This is the fixed body of a flat hip drive, one piece for either hip. Heights run outward from its mounting face, angles from a line 6° above the rear, toward up. A crossed roller bearing, 46 mm outside and 5 mm wide, starts at -3.5 mm; a 2.5 mm ring clamps it, so it must stand 0.1 mm proud. A motor seat with a 73 mm flange stands at 2.5 mm on eight M2.5 screws (33.5 mm radius, every 45° from 22.5°), which come through the ring and this body, and a 2.5 mm dowel (34 mm, at 0°). The 87 mm rotor turns above 8 mm, and a lid with an 89 mm spigot closes the body at 23 mm with eight M2 screws (46.75 mm radius, at ±25°, ±90°, ±128° and ±155°). A bracket with a 75.5 mm hole and a 98.5 mm rim holds the mounting face by six M3 screws in 6 mm sleeves (42.5 mm radius, every 60° from 30°) and two 8 mm dowels (43.5 mm, at 60° and 120°). An 8 mm stop pin, 30 mm out at 49°, takes 760 N. Pin and dowels are mirrored for the other hip. Motor leads rise at the front, and 17 W must escape. Twenty a year.

Bearing, motor and lid must share one axis, and heat must get out. Turned 6061-T6 aluminium does both, and twenty a year do not pay for a casting.

The bearing's bore is 4.9 mm deep, so the 5 mm ring stands 0.1 mm proud and is truly clamped; a 1 mm lip backs it. The outer wall is 4.5 mm thick and leaves 1 mm round the rotor. The floor steps down to 2.5 mm inside a 73 mm recess, which centres the motor seat.

Both mirrored sets of pin and dowel holes are made in every piece, so one part number serves both hips. The stop pin's hole is reamed 4.6 mm deep. With the clamp ring the pin is held over 7.1 mm. The holes for the stop pin and the 8 mm dowels end 0.8 mm short of the inside. They are milled flat at the end and finished with a bottoming reamer, since the point of a 7.8 mm drill is 2.3 mm long and would break through.

Each M3 thread has a 6.1 mm counterbore, 1 mm deep, for a steel sleeve in the bracket. A slot 15 mm wide at the front lets the leads rise outside the rotor and leaves at least 1.2 mm of wall.

CAD program (build123d, mm):

```python
"""Housing."""

from math import cos, hypot, radians, sin
from build123d import *

FLEXION = 100
EXTENSION = 30
NOSE = 6                            # the line from which angles run rises this far above the rear
CASE_R, CASE_BORE_R, CASE_H, FLOOR, STEP, BOSS_R = 49, 44.5, 23, 2.5, 6.5, 37.5     # the seat screws end inside the seat's flange, clear of the winding
ROLLER_RO = 23
ROLLER_Z = -3.5
ROLLER_W = 5
LIP_R = 21.5
NIP = 0.1
PEG_D = 8
PEG_AT = 30
PEG_END = 1.2
PEG_SKIN = 0.8
MOUNT_AT = 42.5
MOUNT_DOWEL_AT = 43.5
MOUNT_DOWEL_D = 8
MOUNT_DOWEL_IN = 5
LIMITER_SEAT = 6.1
LIMITER_SINK = 1
FLANGE_R = 36.5
BOARD_R = 41
LEAD_WAY_W, LEAD_WAY_R, LEAD_WAY_CORNER = 15, 47.6, 3.5


def circle_of(r, angles):
    return [(r * cos(radians(a)), r * sin(radians(a))) for a in angles]


MOUNT_HOLES = circle_of(MOUNT_AT, range(30, 360, 60))
MOUNT_DOWELS = [circle_of(MOUNT_DOWEL_AT, (s * 60, s * 120)) for s in (1, -1)]        # the first pair in the left hip, the second in the right
SEAT_HOLES = circle_of(33.5, [22.5 + 45 * k for k in range(8)])
SEAT_DOWEL = [(34, 0)]
SEAT_DOWEL_D = 2.5
PEG_ANGLE = 90 - (FLEXION - EXTENSION) / 2 - NOSE
PEG_HOLES = circle_of(PEG_AT, (PEG_ANGLE, -PEG_ANGLE))      # the pin takes the first in the left hip, the second in the right
RIM_HOLES = circle_of(46.75, (25, 90, 128, 155, -155, -128, -90, -25))
PILOT = -0.2
TIGHT = -0.02
SINK_HOLE = 2.7
SEAT_FACE = ROLLER_Z + NIP
HOUSING = [(ROLLER_RO, SEAT_FACE, 0.3), (BOSS_R, SEAT_FACE, 0.4), (BOSS_R, 0), (CASE_R, 0, 0.5), (CASE_R, CASE_H, 0.3), (CASE_BORE_R, CASE_H, 0.3),
           (CASE_BORE_R, STEP), (FLANGE_R, STEP, 0.4), (FLANGE_R, FLOOR), (LIP_R, FLOOR), (LIP_R, ROLLER_Z + ROLLER_W), (ROLLER_RO, ROLLER_Z + ROLLER_W)]
BOTTOM = (Align.CENTER, Align.CENTER, Align.MIN)
CUT = Mode.SUBTRACT


def chamfered(section):
    """The section's points with its chamfers drawn."""
    points = []
    for before, corner, after in zip([section[-1], *section], section, [*section[1:], section[0]]):
        if len(corner) == 2:
            points.append(corner)
            continue
        for other in (before, after):
            share = corner[2] / hypot(other[0] - corner[0], other[1] - corner[1])
            points.append(tuple(c + (o - c) * share for c, o in zip(corner[:2], other)))
    return points


def outline(points, plane=Plane.XY):
    return plane * Face(Wire.make_polygon([Vector(*p) for p in points]))


def turned(section, mode=Mode.ADD):
    revolve(outline(chamfered(section), Plane.XZ), Axis.Z, mode=mode)


def rods(places, d, z0, z1, mode=Mode.ADD):
    with Locations(*[(x, y, min(z0, z1)) for x, y in places]):
        Cylinder(d / 2, abs(z1 - z0), align=BOTTOM, mode=mode)


def holes(places, d, z0, z1):
    rods(places, d, z0, z1, CUT)


def lead_way(r0, z0, z1, inset=0, mode=CUT):
    """The slot at the front through which the motor's leads rise."""
    with BuildSketch(Plane.XY.offset(z0)) as way:
        with Locations((-(r0 + LEAD_WAY_R) / 2, 0)):
            RectangleRounded(LEAD_WAY_R - r0 - 2 * inset, LEAD_WAY_W - 2 * inset, LEAD_WAY_CORNER - inset)
    extrude(way.sketch, z1 - z0, mode=mode)


LEAD_WAY_FROM = {"housing": FLANGE_R - 3, "back plate": BOARD_R - 2}
RIM_TAP, TAP_RUNOUT = 6, 1.5

with BuildPart() as housing:
    turned(HOUSING)
    holes(MOUNT_HOLES, 3, 0, STEP)
    holes(MOUNT_HOLES, LIMITER_SEAT, 0, LIMITER_SINK)
    for pair in MOUNT_DOWELS:
        holes(pair, MOUNT_DOWEL_D + TIGHT, 0, MOUNT_DOWEL_IN)
        holes(pair, MOUNT_DOWEL_D + PILOT, 0, STEP - PEG_SKIN)
    holes(SEAT_HOLES, SINK_HOLE, SEAT_FACE, FLOOR)
    holes(SEAT_DOWEL, SEAT_DOWEL_D + TIGHT, SEAT_FACE, FLOOR)
    holes(PEG_HOLES, PEG_D + TIGHT, SEAT_FACE, PEG_END)
    holes(PEG_HOLES, PEG_D + PILOT, SEAT_FACE, FLOOR - PEG_SKIN)
    holes(RIM_HOLES, 2, CASE_H, CASE_H - RIM_TAP)
    holes(RIM_HOLES, 1.6, CASE_H, CASE_H - RIM_TAP - TAP_RUNOUT)
    lead_way(LEAD_WAY_FROM["housing"], FLOOR, CASE_H)

result = housing.part
```
